With an 8 mm square key, the user turns one of three of these to open or close a 125 mm chuck, which makes 3,600 a year. Distances are from the chuck's axis, along the pinion's own: its hole is 7 mm across from 21.5 to 28 mm, then crosses the crown ring's open chamber, where up to 33 mm it has only a notch 8 mm wide, and is 22 mm across from 47.5 mm to the chuck's rim at 62.5 mm, and a fixed 4 mm dog, centred at 54 mm, reaches in to 9.3 mm from the pinion's axis to keep it in place. It drives a 42-tooth crown ring with straight 30 degree flanks, module 2.25 at 47.25 mm, toothed from 38 to 47 mm; chips and coolant get in, and hands pull hard on the key.

The 22 mm hole limits the teeth. At 30 degrees pressure angle a pinion can have as few as 2/sin²30 = 8 teeth without undercut, so I take 8. They taper toward the chuck's axis, 17.4 mm over the tips at 38 mm, and grow into the 21.94 mm journal at 48 mm.

A 6.8 mm spigot runs with its last 3.5 mm in the small hole and supports the inner end against the push of the teeth.

A groove 4.2 mm wide and 18 mm across takes the dog. It leaves 3.3 mm of steel outside the corners of the key's socket. The socket is 8 mm square and 8 mm deep, drilled 8.2 mm first, with a wide conical mouth to guide the key. The end stops 1 mm inside the chuck's rim.

The material is 16MnCr5: turned, cut, case-hardened, then ground on the journal.

CAD program (FreeCAD, mm):

```python
"""Chuck pinion."""

from math import acos, cos, degrees, pi, radians, sin, tan
import FreeCAD as App
import Part
from FreeCAD import Vector

EDGE = 0.5
MOUNT_PCD = 108
BEVEL_M = 2.25
BEVEL_ANGLE = 30
PINION_TEETH = 8
CROWN_TEETH = 42
BEVEL_PLAY = 0.15
CONE_R, PINION_R, BEVEL_TIP = BEVEL_M * CROWN_TEETH / 2, BEVEL_M * PINION_TEETH / 2, 0.8 * BEVEL_M
PINION_D = 22
PINION_JOURNAL = 21.94
PINION_END = 61.5
SQUARE = 8
SQUARE_DEEP = 8
SQUARE_MOUTH = 13.4
SQUARE_AT = 28
TOOTH_IN, TOOTH_OUT, SPIGOT_PIN, SPIGOT_IN = 38, 47.5, 7, 24.5
DOG_D = 4


def polar(r, angle):
    return r * cos(radians(angle)), r * sin(radians(angle))


def tooth_gap(z, module, teeth, angle, tip, root, play):
    """Outline at z of one gap of an involute wheel, centred on +x; flanks are arcs through three points of the involute."""
    pitch, involute = module * teeth / 2, lambda a: tan(a) - a
    base = pitch * cos(radians(angle))
    flank = [Vector(*polar(r, degrees(pi / 2 / teeth + play / 2 / pitch - involute(radians(angle)) + involute(acos(min(1, base / r))))), z)
             for r in (base, (base + tip) / 2, tip + 0.1)]
    other = [Vector(p.x, -p.y, z) for p in flank]
    peak = Vector(tip + 1, 0, z)
    return Part.Wire([
        Part.Arc(*flank).toShape(),
        Part.LineSegment(flank[2], peak).toShape(),
        Part.LineSegment(peak, other[2]).toShape(),
        Part.Arc(other[2], other[1], other[0]).toShape(),
        Part.Arc(other[0], Vector(root, 0, z), flank[0]).toShape(),
    ])


def chuck_pinion_blank():
    """z is the distance from the chuck's axis."""
    tip = lambda z: (PINION_R + BEVEL_TIP) * z / CONE_R
    r, groove = PINION_JOURNAL / 2, (MOUNT_PCD - DOG_D) / 2 - 0.1
    groove_r, spigot_r, bore_r = PINION_D / 2 - 2, SPIGOT_PIN / 2 - 0.1, SQUARE / 2 + 0.1
    points = [
        (0, SPIGOT_IN),
        (spigot_r - EDGE, SPIGOT_IN),
        (spigot_r, SPIGOT_IN + EDGE),
        (spigot_r, TOOTH_IN),
        (tip(TOOTH_IN), TOOTH_IN),
        (r, r / tip(1)),
        (r, groove),
        (groove_r, groove),
        (groove_r, groove + DOG_D + 0.2),
        (r, groove + DOG_D + 0.2),
        (r, PINION_END - 1),
        (r - 1, PINION_END),
        (SQUARE_MOUTH / 2, PINION_END),
        (bore_r, PINION_END - 1.5),
        (bore_r, PINION_END - SQUARE_DEEP - 2),
        (0, PINION_END - SQUARE_DEEP - 2),
    ]
    profile = Part.makePolygon([Vector(x, 0, z) for x, z in points + points[:1]])
    return Part.Face(profile).revolve(Vector(0, 0, 0), Vector(0, 0, 1), 360)


def pinion_gap(z):
    """The gap between two bevel teeth at z."""
    k = z / CONE_R
    return tooth_gap(z, BEVEL_M * k, PINION_TEETH, BEVEL_ANGLE, (PINION_R + BEVEL_TIP) * k, (PINION_R - BEVEL_M) * k, BEVEL_PLAY * k)


gap = Part.makeLoft([pinion_gap(z) for z in (TOOTH_IN - 1, TOOTH_OUT)], True, True)

pinion = chuck_pinion_blank()
for i in range(PINION_TEETH):
    pinion = pinion.cut(gap.rotated(Vector(0, 0, 0), Vector(0, 0, 1), (i + 0.5) * 360 / PINION_TEETH))

# for an 8 mm square chuck key
square = Part.makeBox(
    SQUARE, SQUARE, SQUARE_DEEP, Vector(-SQUARE / 2, -SQUARE / 2, PINION_END - SQUARE_DEEP)
).rotated(Vector(0, 0, 0), Vector(0, 0, 1), SQUARE_AT)

result = pinion.cut(square)
Part.show(result)
```
